Two flat radar antennas hang under an aircraft's belly, one looking to each side at 45° from straight down. Please design what holds them. One per aircraft, 12 a year.

Each antenna is 180 mm long fore and aft, 42 mm wide, 8 mm deep and weighs 160 g. It is glued on by its back. The belly here is aluminium sheet, almost flat across the middle 80 mm, and rises gently aft; its exact surface is in the lines file. A bonded radome covers the whole and leaves at least 40 mm below the belly near the centre line, over the antennas' length. The antenna leads arrive from ahead.

The load is 3.8 g. The angle must hold in temperatures from -20 to 45 °C. Nothing metallic may stand in front of the antennas.

The two backs face 90° apart, so one V carries both, and their angle to each other is set in a single piece. It is printed in PA12 powder: 12 a year pay for no mould, and the print can copy the belly's curve on its upper ends. Nylon also keeps metal away from the beams.

The V is 180 mm long, as the antennas are. Its arms stand at 45° and are 14 mm wide measured level, about 10 mm through. That is far more than two antennas of 160 g need, but it gives two glue strips of 14 x 180 mm on the belly, 5,000 mm² together.

The arms' outer faces are just long enough for the 42 mm backs. The V's keel then lies some 32 mm under the belly, and the antennas' lower corners stay inside the 40 mm. The upper ends are trimmed to the belly's surface with a 0.15 mm glue line.

CAD program (FreeCAD, mm):

```python
"""Array seat. A V, bonded under the belly. The origin lies on the centre line, some 12 mm above the belly's outside; x to port, y aft along the belly, z up."""

import math
import FreeCAD as App
import Part
from FreeCAD import Vector

X, Y, Z = Vector(1, 0, 0), Vector(0, 1, 0), Vector(0, 0, 1)


def leaning(origin, angle):
    """A frame whose y rises aft by the angle; its z leans forward as much."""
    return App.Placement(Vector(*origin), App.Rotation(X, angle))


BOND = 0.15
DRAFT = math.tan(math.radians(1.5))  # of the halves at their parting
HULL_ROWS = [
    (0, 1, 693, 695, 694, 0, 2),
    (15, 36, 662, 731, 695, 0.05, 2),
    (60, 73, 641, 787, 699, 0.12, 2.1),
    (160, 126, 629, 860, 714, 0.2, 2.3),
    (350, 195, 627, 967, 750, 0.26, 2.6),
    (620, 252, 641, 1083, 797, 0.27, 2.8),
    (950, 292, 665, 1210, 852, 0.24, 2.9),
    (1300, 315, 695, 1328, 911, 0.18, 2.9),
    (1700, 325, 730, 1436, 974, 0.08, 2.9),
    (2100, 326, 761, 1502, 1034, 0, 2.8),
    (2500, 315, 795, 1537, 1098, -0.08, 2.7),
    (2800, 294, 852, 1552, 1165, -0.1, 2.4),
    (3050, 260, 958, 1560, 1248, -0.1, 2.2),
    (3250, 200, 1112, 1564, 1345, -0.06, 2),
    (3440, 102, 1354, 1562, 1458, 0, 2),
]
RADOME = leaning((0, 2275, 786), 4.5)
ARRAY_SIZE, ARRAY_LOOK, ARRAY_KEEL = (42, 180, 8), 45, -44  # two radar arrays look out sideways, so far from straight down, from a V whose keel lies at this height


def smooth(rows):
    """The natural cubic spline through rows (t, values...), as a function of t."""
    ts, columns = [r[0] for r in rows], []
    for values in list(zip(*rows))[1:]:
        gain, bend = [0] * len(ts), [0] * len(ts)
        for k in range(1, len(ts) - 1):
            before, after = ts[k] - ts[k - 1], ts[k + 1] - ts[k]
            pivot = 2 * (before + after) - before * gain[k - 1]
            turn = 6 * ((values[k + 1] - values[k]) / after - (values[k] - values[k - 1]) / before)
            gain[k], bend[k] = after / pivot, (turn - before * bend[k - 1]) / pivot
        for k in range(len(ts) - 2, 0, -1):
            bend[k] -= gain[k] * bend[k + 1]
        columns.append((values, bend))

    def at(t):
        k = max(j for j in range(len(ts) - 1) if j == 0 or ts[j] <= t)
        h = ts[k + 1] - ts[k]
        q = (t - ts[k]) / h
        p = 1 - q
        return [p * v[k] + q * v[k + 1] + ((p**3 - p) * m[k] + (q**3 - q) * m[k + 1]) * h * h / 6 for v, m in columns]

    return at


def spread(a, b, count):
    return [a + (b - a) * k / (count - 1) for k in range(count)]


def spline(points):
    curve = Part.BSplineCurve()
    curve.interpolate(Points=points, Parameters=[float(k) for k in range(len(points))])
    return curve.toShape()


def oval(angle, power):
    """Sine and cosine stretched onto a superellipse."""
    s, c = math.sin(angle), math.cos(angle)
    k = (abs(s) ** power + abs(c) ** power) ** (-1 / power)
    return s * k, c * k


hull_rows = smooth([(math.sqrt(r[0]), *r[1:]) for r in HULL_ROWS])


def hull(y, b):
    """The port half of the fuselage; b runs from the belly (0) to the crown (1)."""
    wide, belly, crown, mid, narrow, full = hull_rows(math.sqrt(max(y, 0)))
    out, down = oval(math.pi * b, full if b < 0.5 else 2)
    out *= wide * (1 - narrow * down**2 * (b > 0.5))
    return Vector(out, y, mid - down * ((mid - belly if b < 0.5 else crown - mid) - DRAFT * out))


def hull_ring(y, depth, marks=41):
    """The port half's section at a station, so deep under the skin, on a foot beyond the centre line."""
    points, foot = [], abs(depth) + 1
    for b in spread(0, 1, marks):
        run = hull(y + 0.01, b) - hull(y - 0.01, b)
        normal = run.cross(hull(y, b + 1e-4) - hull(y, b - 1e-4)).normalize()
        p = hull(y, b) - normal * depth
        points.append(p + run * ((y - p.y) / run.y))  # back along the skin to the station
    first, last = points[0], points[-1]
    base = Part.makePolygon([
        last,
        Vector(-foot, y, last.z + 0.08 * (last.x + foot)),
        Vector(-foot, y, first.z - 0.08 * (first.x + foot)),
        first,
    ])
    return Part.Wire([spline(points)] + base.Edges)


def stations(start, end):
    return spread(start, end, max(round((end - start) / 70), 4) + 1)


def hull_solid(start, end, depth):
    """The port half of the solid fuselage between two stations, so deep under its skin."""
    return Part.makeLoft([hull_ring(y, depth) for y in stations(start, end)], True, False, False, 8)


def doubled(half):
    """The port half of a piece, joined to its mirror image."""
    return half.fuse(half.mirror(Vector(0, 0, 0), X)).removeSplitter()


rise = math.tan(math.radians(ARRAY_LOOK))
end = -ARRAY_SIZE[1] / 2
profile = Part.makePolygon([
    Vector(0, end, ARRAY_KEEL),
    Vector(40 / rise, end, ARRAY_KEEL + 40),
    Vector(26 / rise, end, ARRAY_KEEL + 40),
    Vector(0, end, ARRAY_KEEL + 14),
    Vector(0, end, ARRAY_KEEL),
])
half = Part.Face(profile).extrude(Y * ARRAY_SIZE[1])
half = half.cut(hull_solid(2040, 2520, -BOND).transformed(RADOME.inverse().toMatrix()))

result = doubled(half)
Part.show(result)
```
